- Floor, sides and side rims of a chassis's weatherproof box for batteries and electrics. 100 a year.
- Datum: the middle of the floor's underside. x points left, y rearward.
- Below: three bearers, 50.8 mm wide, at x 0 and ±240.
- Through the floor at x ±240: M8 rods at y −208 and −58, M6 bolts at y 51 and 121.
- Contents: 70 kg of batteries. The rods end 210.5 mm up. A 530 mm wide panel goes in from above.
- End walls: outer faces at y ±294, standing inside the tray.
- Lid: 4 mm above the rim, on a 9 mm wide seal. Six screw bosses, 10 mm shank and 12.7 mm head, at x ±289 and y 0, ±276, outside the seal.
- Air outlet: at least 16 cm², high in the right side near y −133, under a 260 mm wide hood.
- Room: x ±449.
- Rain and mud.

One sheet bent four times gives floor, sides and rims without a seam along the bottom. Bearers carry the floor, with 189 mm clear between them, so 1.9 mm DC01 is enough. It bends and welds well.

The tray is 606 mm wide. Rims turned 30 mm inward leave an opening of 546 mm, through which the panel passes with 8 mm a side. Each rim has room for the 9 mm seal at its inner edge and the bosses outside it, in 10.3 mm holes. The height of 211.1 mm puts the rim just above the rods' ends.

The air outlet is a row of 20 slots, 5 × 24 mm, at 12 mm pitch. They give 23 cm², and the row is 233 mm wide, inside the hood's 260.

The floor has 9 mm holes for the rods and 7 mm for the bolts. The sheet's outer edges are broken by 0.3 mm for hands and paint.

CAD program (CadQuery, mm):

```python
"""Box tray."""

import cadquery as cq

SHEET = 1.9
LID_T = 2.66
TUBE = 50.8
EDGE_BREAK = 0.3  # on cut sheet that a hand meets and that is too long for the tumbler
TREAD_R = 185
PATH_R = 148
AXLE_Z = TREAD_R
WHEEL_D = 140
AXLE_D = 34.925
ROAD_Z = AXLE_Z - PATH_R + WHEEL_D / 2
BEAM_LOW = ROAD_Z + AXLE_D / 2
DECK_Z = BEAM_LOW + TUBE
BEARER_X = 240
BOX_W, BOX_FRONT, BOX_REAR, LID_TOP = 606, -70, 518, 393
BOX_L, BOX_Y, LIP, BEND_R = BOX_REAR - BOX_FRONT, (BOX_FRONT + BOX_REAR) / 2, 30, 2
GASKET_GAP = 4
BOX_H = LID_TOP - LID_T - GASKET_GAP - DECK_Z
LID_SCREW_STEP = 276
LID_SCREWS = [(s * (BOX_W / 2 - 14), k * LID_SCREW_STEP) for s in (1, -1) for k in (-1, 0, 1)]
BOSS_HOLE = 10.3
VENT_SLOTS = 20
VENT_STEP = 12
VENT_W = 5
VENT_H = 24
OUTLET_Z = 363
BATTERY = (224, 150, 170)
PACK_Y = 91
BATTERY_Y = [PACK_Y - BATTERY[1] / 2, PACK_Y + BATTERY[1] / 2]
M8_CLEAR = 9
M6_CLEAR = 7
PANEL_BOLT_Y = [275, 345]


def drum(d, z0, z1, at=((0, 0),)):
    """Cylinders along z, from z0 to z1."""
    return cq.Workplane("XY", origin=(0, 0, z0)).pushPoints(at).circle(d / 2).extrude(z1 - z0)


def bent_block(width, height, radius):
    """A block as long as the box, centred on it, with its edges along y rounded."""
    return cq.Workplane("XY", origin=(0, 0, BOX_H / 2)).box(width, BOX_L, height).edges("|Y").fillet(radius)


def break_edges(part, thickness):
    """Chamfers both rims of a sheet's cut outline."""

    def on_rim(edge):
        centre = edge.Center()
        at_end = abs(abs(centre.y) - BOX_L / 2) < 0.01
        at_lip = abs(abs(centre.x) - (BOX_W / 2 - LIP)) < 0.01
        across = abs(edge.Length() - thickness) < 0.01
        return (at_end or at_lip) and not across

    return part.edges().filter(on_rim).chamfer(EDGE_BREAK)


def floor_holes():
    return {d: [(s * BEARER_X, y - BOX_Y) for s in (1, -1) for y in rows] for d, rows in ((M8_CLEAR, BATTERY_Y), (M6_CLEAR, PANEL_BOLT_Y))}


x = BOX_W / 2
inside = bent_block(BOX_W - 2 * SHEET, BOX_H - 2 * SHEET, BEND_R)
opening = cq.Workplane("XY", origin=(0, 0, BOX_H)).box(2 * (x - LIP), BOX_L, BOX_H)
part = bent_block(BOX_W, BOX_H, BEND_R + SHEET).cut(inside).cut(opening)
part = break_edges(part, SHEET)  # dressed by hand with the end walls' welds, which run along these edges
for d, places in floor_holes().items():
    part = part.cut(drum(d, 0, SHEET, places))
part = part.cut(drum(BOSS_HOLE, BOX_H - SHEET, BOX_H, LID_SCREWS))
vent_slots = (
    cq.Workplane("YZ", origin=(-x, PACK_Y - BOX_Y, OUTLET_Z - DECK_Z))
    .rarray(VENT_STEP, 1, VENT_SLOTS, 1)
    .slot2D(VENT_H, VENT_W, 90)
    .extrude(SHEET)
)

result = part.cut(vent_slots)
```
